Wires in a stator slot must not slip out through its 2.5 mm mouth into the gap where the rotor turns, nor touch the tooth tips. This piece closes the slot from inside. The slot already has an insulating liner. Between the liner's legs it is 9.1 mm wide just behind the tooth tips, and each flank then leans 10° outward, away from the bore. The laminations are 195 mm long and the liner stands out 3 mm at each end. The piece is drawn in endwise together with the coil, then soaked in resin, and may see 145 °C and a 1.8 kV test. There are 18 in a motor, 36,000 a year.

A flat strip would close the mouth but leave an open edge at each side, where a wire could reach the iron. A U-shaped cap avoids that: its legs run 5 mm down inside the liner and overlap it.

It is cut to length from a hot-formed profile of class F polyester laminate (PET). The constant section makes a long profile the natural stock. At 0.5 mm thick, it bridges the 2.5 mm mouth without bulging through and still slides in with the wires.

The legs lean 10° like the flanks and are springy, so the wires can press them against the liner. The back is 9.0 mm wide, for 0.04 mm of play a side, with 0.8 mm outer corners that don't catch while it is drawn in. The length of 201 mm matches the liner's ends.

CAD program (build123d, mm):

```python
"""Slot wedge."""

import math
from build123d import *

SHEET_T = 0.5
SHEETS = 390
STACK_L = SHEETS * SHEET_T
SLOTS = 18
TOOTH_W = 5.5
SLOT_TOP = 43.2
LINER_T, LINER_PLAY, LINER_OUT, WEDGE_T, WEDGE_LEG, WEDGE_R = 0.25, 0.04, 3, 0.5, 5, 0.8


def tan(degrees):
    return math.tan(math.radians(degrees))


def bend(before, corner, after, radius):
    """Where an arc of that radius leaves the line into a corner, its middle, and where it joins the line out."""
    at, into, out = Vector(corner), (Vector(before) - Vector(corner)).normalized(), (Vector(after) - Vector(corner)).normalized()
    half = math.radians(into.get_angle(out)) / 2
    return at + into * radius / math.tan(half), at + (into + out).normalized() * (radius / math.sin(half) - radius), at + out * radius / math.tan(half)


def rounded_corners(corners):
    """For each corner of a closed outline: its point, or the three points of its arc."""
    points = [c[:2] for c in corners]
    return [bend(points[k - 1], points[k], points[(k + 1) % len(points)], c[2]) if len(c) == 3 else (Vector(c),) for k, c in enumerate(corners)]


def outline(corners, plane=Plane.XY):
    """A sketch through corners (x, y) or (x, y, radius)."""
    runs = rounded_corners(corners)
    edges = [Edge.make_three_point_arc(*run) for run in runs if len(run) == 3] + [Edge.make_line(runs[k - 1][-1], run[0]) for k, run in enumerate(runs)]
    with BuildSketch(plane) as sketch:
        make_face(edges)
    return sketch.sketch


SLOT_PITCH = 360 / SLOTS
LINER_FROM, LINER_IN = SLOT_TOP + LINER_PLAY, LINER_PLAY + LINER_T
WEDGE_TO = SLOT_TOP + WEDGE_LEG
WEDGE_OUT = LINER_IN + LINER_PLAY


def slot_side(depth, inset=0):
    """Half the slot's width at that distance from the axis, between parallel teeth."""
    return depth * tan(SLOT_PITCH / 2) - (TOOTH_W / 2 + inset) / math.cos(math.radians(SLOT_PITCH / 2))


def both_sides(side):
    return [*side, *[(x, -y, *rest) for x, y, *rest in side[::-1]]]


def wedge_section():
    """A cap over the wires, whose legs lap inside the liner's."""
    outer, inner = (both_sides([(WEDGE_TO, slot_side(WEDGE_TO, WEDGE_OUT + t)), (LINER_FROM + t, slot_side(LINER_FROM + t, WEDGE_OUT + t), WEDGE_R - t)]) for t in (0, WEDGE_T))
    return outline(outer + inner[::-1])


with BuildPart() as wedge:
    extrude(wedge_section(), STACK_L + 2 * LINER_OUT, dir=(0, 0, 1))

result = wedge.part
```
